Air must not slip between a filter cartridge and the walls of its housing, at up to 450 Pa. The cartridge's card frame is 166.6 square with 4 mm corners and 29 high; measured from its underside, the housing walls stand 170.6 apart at 14 mm and 170.9 apart at 29 mm, with inside corners of 6.8 and 6.95 mm radius at those heights. Users push the cartridge down into the housing and lift it out by hand, and the seal should also keep it from rattling. One goes on each of 20,000 cartridges a year.

The gap is 2.0 to 2.15 mm a side and changes with the housing's draft, so the seal has to be soft. Foam 3 mm thick is squeezed by 28 to 33% over its height. Across the corners the gap narrows to between 1.7 and 1.8 mm, and the squeeze rises to between 39 and 44%, which soft foam still takes. A 2 mm strip would touch only at the corners and leave the sides open, and a 4 mm one would be squeezed to about half and drag when the cartridge goes in.

The band is 15 high and sits round the frame's upper half. The lower 14 mm of the frame stays bare and enters the housing first, so the cartridge is lined up before the foam begins to rub. That friction then holds it.

It is an adhesive-backed strip, cut to length, wrapped round the four corners and butted at the back. A closed ring cut from sheet would waste its whole middle.

The model, in FreeCAD:

```python
"""Foam band. z = 0 is its underside, 14 mm above the underside of the frame."""

import FreeCAD as App
import Part
from FreeCAD import Vector

FRAME_W = 166.6
FRAME_R = 4
BAND_T, BAND_H = 3, 15  # soft PU, squeezed by 30%
SEAM = 0.2  # joint where the band's ends meet at the back
side = FRAME_W
radius = FRAME_R
height = BAND_H


def rounded_block(width, corner_radius):
    block = Part.makeBox(width, width, height, Vector(-width / 2, -width / 2, 0))
    uprights = [e for e in block.Edges if e.BoundBox.ZLength > height / 2]
    return block.makeFillet(corner_radius, uprights)


outer = rounded_block(side + 2 * BAND_T, radius + BAND_T)
inner = rounded_block(side, radius)
seam = Part.makeBox(SEAM, side, height, Vector(-SEAM / 2, 0, 0))
strip = outer.cut(inner).cut(seam)

result = strip
Part.show(result)
```
